- Job: keep walls and furniture off the four propellers of a 15 g indoor quadcopter.
- Datum: middle between the shafts, at the circuit board's underside. Shafts at (±16, ±16).
- Blades sweep a radius of 15.2 mm, with their middle at z = 7.4.
- It is pushed on from below and stays on by itself. Round each shaft stands a cage of 4.0 mm radius below z = -2, with one post outward and two sideways. The side posts are about 2.2 mm wide at the top and carry barbs of 4.75 mm radius, upper faces at z = -4.6.
- Above z = -2 the motor pod has a radius of 4.4 mm. A catch stands outside it to 5.6 mm, within 42° either side of outward.
- The cage's inward side is taken by motor leads.
- Bump: 1 m/s into a wall, flat or on one corner, 7.4 mJ, without touching a blade.
- Room: 85 x 85 mm. Owners replace it without tools.
- 100,000 a year.

A bump has to be absorbed by bending, and the clips must spring over barbs, so I mould the guard in one piece from PP.

The 1.4 mm rim runs at blade height in four lobes, 75.5 mm across, at least 2.5 mm outside the blade tips. With lobes, a flat wall lands 3.7 mm from a spoke's end; on a plain circle it would land midway between spokes.

Two spokes per lobe dip under the blades. They are 1.25 mm wide and grow from 1.05 mm deep at the rim to 2.6 mm at the root, where bending peaks. Their struts pass beside the catch and lean on the pod.

Each collar wraps 226° and leaves the leads' side open. Square hooks at its ends sit behind the side posts, so a snag can't easily pull it off outward. An upright tab stands on each lobe's corner.

The corner bump sets these sizes. With a 1.15 mm rim and spokes 1 mm wide, I estimate blade contact at 0.8 m/s on one corner: the guard would take only 4.7 of the 7.4 mJ, so it has to be 1.6 times as stiff. The 1.4 mm rim is 2.2 times as stiff, and its extra thickness lies outside, clear of the blades. The 1.25 mm spokes are 1.95 times as stiff sideways, on struts 1.45 mm wide.

If I allow a fifth of the give to struts, collars and the spokes' upright bending, and count that part as no stiffer, the corner becomes 1 / (0.2 + 0.8 / 1.95) = 1.64 times as stiff and takes 7.7 mJ. That puts blade contact at 1.02 m/s on one corner, and at 1.1 m/s or more flat. The corner's margin is thin and rests on estimates, so both bumps need testing before the guard is tooled.

The part in FreeCAD (millimetres):

```python
"""Guard. z = 0 lies in the rim's middle, 7.6 above the circuit board's underside."""

import math
import FreeCAD as App
import Part
from FreeCAD import Vector

PITCH = 32  # between neighbouring shafts
ARM = PITCH / math.sqrt(2)  # from the middle to a shaft
DRAFT, SHUT_OFF, ROOT_R = 1, 3, 0.4  # of the mouldings; SHUT_OFF is the draft beside windows, and ROOT_R rounds inside corners
LEAD_IN = 0.3
BOARD_Z = 19.2  # the board's underside above the floor
BOARD_T = 0.8
MOTOR_L = 12
MOTOR_UP = 3.3  # the can's front face above the board
PAN_WALL = 0.9
RING_H = 2
CAGE_R = 4
CAGE_LEDGE = MOTOR_L - MOTOR_UP - BOARD_T  # depth of the cage's ledge, on which the motor can's rear rim rests, below the board's underside
CAGE_FLOOR = CAGE_LEDGE + 1.2  # room for the leads
CAGE_H, POST_W = CAGE_FLOOR + PAN_WALL, 1.4  # the posts widen from their feet by SHUT_OFF
GUARD_W, RIM_D, RIM_Z = 75.5, 1.4, 26.8
LOBE_AT, NOTCH_R = 18.7, 7
LOBE_R = (GUARD_W - RIM_D) / 2 - LOBE_AT
NOTCH_AT = LOBE_AT + math.sqrt((LOBE_R + NOTCH_R) ** 2 - LOBE_AT**2)
BEAD_D, BEAD_W, BEAD_ANGLE = 1.85, 0.9, 12.5
TAB_L, TAB_T, TAB_H, TAB_CORNER, TAB_BLEND = 5.8, 1, 3.2, 0.6, 0.9
SPOKE_W, SPOKE_INSET, SPOKE_DROP = 1.25, 1, 7
SPOKE_ROOT, SPOKE_TIP = 2.6, 1.05  # a spoke's depth at its strut and at the rim
STRUT_W, STRUT_CORNER = 1.45, 0.35
STRUT_BACK, STRUT_FOOT, STRUT_HEAD = 4.4, 5.8, 6.5  # from the shaft: its back, which leans on the pod, and its front at collar and spoke
COLLAR_IN, COLLAR_OUT, COLLAR_H, COLLAR_ANGLE = CAGE_R + 0.03, 4.95, 2.4, 226
COLLAR_SHIFT = 0.3  # its outside lies off centre, so that it is thickest between the struts
HOOK_T, HOOK_IN, HOOK_OUT = 1, 3.1, 4.7  # the collar's ends hook square behind the cage's side posts
HOOK_AT = POST_W / 2 + (CAGE_H - RING_H) * math.tan(math.radians(SHUT_OFF)) + 0.05
COLLAR_TOP = BOARD_Z - RING_H - RIM_Z
ORIGIN, UP = Vector(0, 0, 0), Vector(0, 0, 1)
DIAGONALS, SIDES = (45, 135, 225, 315), (0, 90, 180, 270)


def slope(degrees):
    return math.tan(math.radians(degrees))


def around(shapes, radius, angles):
    """Copies of the shapes at a radius from the middle; at each, +x points outward."""
    return [s.translated(Vector(radius, 0, 0)).rotated(ORIGIN, UP, a) for a in angles for s in shapes]


def outline(corners):
    """A closed wire around corners given as (point, radius); radius 0 leaves a corner sharp."""
    bends = []
    for k, (point, radius) in enumerate(corners):
        back = (corners[k - 1][0] - point).normalize()
        on = (corners[(k + 1) % len(corners)][0] - point).normalize()
        half = back.getAngle(on) / 2
        length = radius / math.tan(half)
        middle = point + (back + on).normalize() * (radius / math.sin(half) - radius)
        bends.append((point + back * length, middle, point + on * length))
    edges = []
    for k, (start, middle, end) in enumerate(bends):
        edges.append(Part.LineSegment(bends[k - 1][2], start).toShape())
        if corners[k][1] > 0:
            edges.append(Part.Arc(start, middle, end).toShape())
    return Part.Wire(edges)


def turned(profile, angle):
    """A closed wire in the plane XZ revolved through an angle about +x."""
    return Part.Face(profile).revolve(ORIGIN, UP, angle).rotated(ORIGIN, UP, -angle / 2)


def spoke_path(t):
    """Point and direction at t = 0 to 1 on a spoke's middle line: level out of its strut, and in one sweep up to the rim."""
    reach = LOBE_AT - PITCH / 2 + math.sqrt(LOBE_R**2 - (LOBE_AT - PITCH / 2 + SPOKE_INSET) ** 2)
    start = STRUT_BACK + 1
    sweep = 2 * math.atan2(SPOKE_DROP, reach - start)
    radius = (reach - start) / math.sin(sweep)
    a = t * sweep
    point = Vector(start + radius * math.sin(a), 0, radius * (1 - math.cos(a)) - SPOKE_DROP)
    return point, Vector(math.cos(a), 0, math.sin(a))


def spoke():
    """Oval, and deepest at the root, where a bump bends it most. It lies in the plane XZ."""
    across = Vector(0, SPOKE_W / 2, 0)
    sections = []
    for k in range(5):
        middle, along = spoke_path(k / 4)
        depth = Vector(-along.z, 0, along.x) * ((SPOKE_ROOT + (SPOKE_TIP - SPOKE_ROOT) * (k / 4) ** 2) / 2)
        if depth.Length > across.Length:
            oval = Part.Ellipse(middle + depth, middle - across, middle)
        else:
            oval = Part.Ellipse(middle + across, middle + depth, middle)
        sections.append(Part.Wire([oval.toShape()]))
    return Part.makeLoft(sections, True, False, False, 8)


def strut():
    """Carries a spoke up from the collar. Its back lies along the pod, which takes a push on the rim at the spoke's own height."""
    top = SPOKE_ROOT / 2 + 0.15 - SPOKE_DROP
    rows = [  # z, back, front, width
        (COLLAR_TOP - COLLAR_H, STRUT_BACK + 0.05, STRUT_FOOT - 0.3, STRUT_W - 0.05), (COLLAR_TOP, STRUT_BACK, STRUT_FOOT, STRUT_W),
        (-SPOKE_DROP, STRUT_BACK + 0.04, STRUT_HEAD, STRUT_W - 0.08), (top, STRUT_BACK + 0.06, STRUT_FOOT, STRUT_W - 0.2)]
    sections = []
    for z, back, front, width in rows:
        corners = [(back, -width / 2), (front, -width / 2), (front, width / 2), (back, width / 2)]
        sections.append(outline([(Vector(x, y, z), STRUT_CORNER) for x, y in corners]))
    return Part.makeLoft(sections, True, True)


def collar():
    """The clip that slides up a cage and snaps over its barbs, open toward the arm, with its two spokes."""
    low = COLLAR_TOP - COLLAR_H
    profile = [(COLLAR_IN + 0.02, low), (STRUT_HEAD, low), (STRUT_HEAD, COLLAR_TOP), (COLLAR_IN + LEAD_IN, COLLAR_TOP), (COLLAR_IN, COLLAR_TOP - 0.5)]
    clip = turned(outline([(Vector(r, 0, z), 0) for r, z in profile]), COLLAR_ANGLE)
    clip = clip.common(Part.makeCone(COLLAR_OUT - COLLAR_H * slope(DRAFT), COLLAR_OUT, COLLAR_H, Vector(COLLAR_SHIFT, 0, low)))

    sections = []
    for z, inset in ((low, COLLAR_H * slope(DRAFT)), (COLLAR_TOP, 0)):
        left, right = -HOOK_AT - HOOK_T + inset, -HOOK_AT - inset
        near, far = HOOK_IN + inset, HOOK_OUT - inset
        sections.append(outline([
            (Vector(left, near, z), 0.15 - inset), (Vector(right, near, z), 0.15 - inset),
            (Vector(right, far, z), 0.45 * HOOK_T - inset), (Vector(left, far, z), 0.45 * HOOK_T - inset)]))
    hook = Part.makeLoft(sections, True, True)
    pieces = [hook, hook.mirror(ORIGIN, Vector(0, 1, 0))]

    arm, post = spoke(), strut()
    for side in (1, -1):
        for piece in (post, arm):
            pieces.append(piece.translated(Vector(0, side * SPOKE_INSET, 0)).rotated(ORIGIN, UP, 45 * side))
    return clip.multiFuse(pieces).removeSplitter()


def make_guard():
    turn = math.degrees(math.asin(LOBE_AT / (LOBE_R + NOTCH_R)))  # half of a notch's arc
    arcs = []
    for radius, angle, about in ((LOBE_R, 90 + 2 * turn, 0), (NOTCH_R, 2 * turn, 180)):
        arc = Part.makeTorus(radius, RIM_D / 2, ORIGIN, UP, 0, 360, angle)
        arcs.append(arc.rotated(ORIGIN, UP, about - angle / 2))

    side = outline([
        (Vector(0, -BEAD_W, 0), 0), (Vector(RIM_D / 2 - 0.2, -BEAD_W, 0), 0), (Vector(BEAD_D / 2 + 0.15, 0, 0), BEAD_W / 2),
        (Vector(RIM_D / 2 - 0.2, BEAD_W, 0), 0), (Vector(0, BEAD_W, 0), 0)])
    bead = Part.Face(side).revolve(ORIGIN, Vector(0, 1, 0), 360)

    # upright bumper on each lobe's corner
    foot, head = TAB_T / 2, TAB_T / 2 - TAB_H * slope(DRAFT)
    side = outline([
        (Vector(LOBE_R - foot, 0, 0), 0), (Vector(LOBE_R + foot, 0, 0), 0),
        (Vector(LOBE_R + head, 0, TAB_H), 0.3), (Vector(LOBE_R - head, 0, TAB_H), 0.3)])
    flare, flare_h, face_h = TAB_L / 2 + 1.5 * TAB_BLEND, RIM_D / 5, TAB_H + 0.05
    neck, head = TAB_L / 2 - flare_h * slope(3 * DRAFT), TAB_L / 2 - face_h * slope(3 * DRAFT)
    face = outline([
        (Vector(0, -flare, 0), 0), (Vector(0, flare, 0), 0), (Vector(0, flare, flare_h), 0),
        (Vector(0, neck, flare_h), TAB_BLEND), (Vector(0, head, face_h), TAB_CORNER),
        (Vector(0, -head, face_h), TAB_CORNER), (Vector(0, -neck, flare_h), TAB_BLEND), (Vector(0, -flare, flare_h), 0)])
    tab = turned(side, 30).common(Part.Face(face).extrude(Vector(LOBE_R + TAB_T, 0, 0)))

    lobes = around([arcs[0]], LOBE_AT * math.sqrt(2), DIAGONALS)
    notches = around([arcs[1]], NOTCH_AT, SIDES)
    beads = around(around([bead], NOTCH_R, (180 - BEAD_ANGLE, 180 + BEAD_ANGLE)), NOTCH_AT, SIDES)
    tabs = around([tab], LOBE_AT * math.sqrt(2), DIAGONALS)
    guard = lobes[0].multiFuse(lobes[1:] + notches)
    guard = guard.multiFuse(beads)
    guard = guard.multiFuse(tabs)
    guard = guard.multiFuse(around([collar()], ARM, DIAGONALS))

    # where the spokes run into the rim
    tip = Vector(PITCH / 2 - SPOKE_INSET, PITCH / 2 + spoke_path(1)[0].x, 0)
    roots = []
    for edge in guard.Edges:
        centre = edge.CenterOfMass
        x, y = sorted((abs(centre.x), abs(centre.y)))
        if Vector(x, y, centre.z).distanceToPoint(tip) < RIM_D:
            roots.append(edge)
    return guard.makeFillet(ROOT_R, roots)


result = make_guard()
Part.show(result)
```
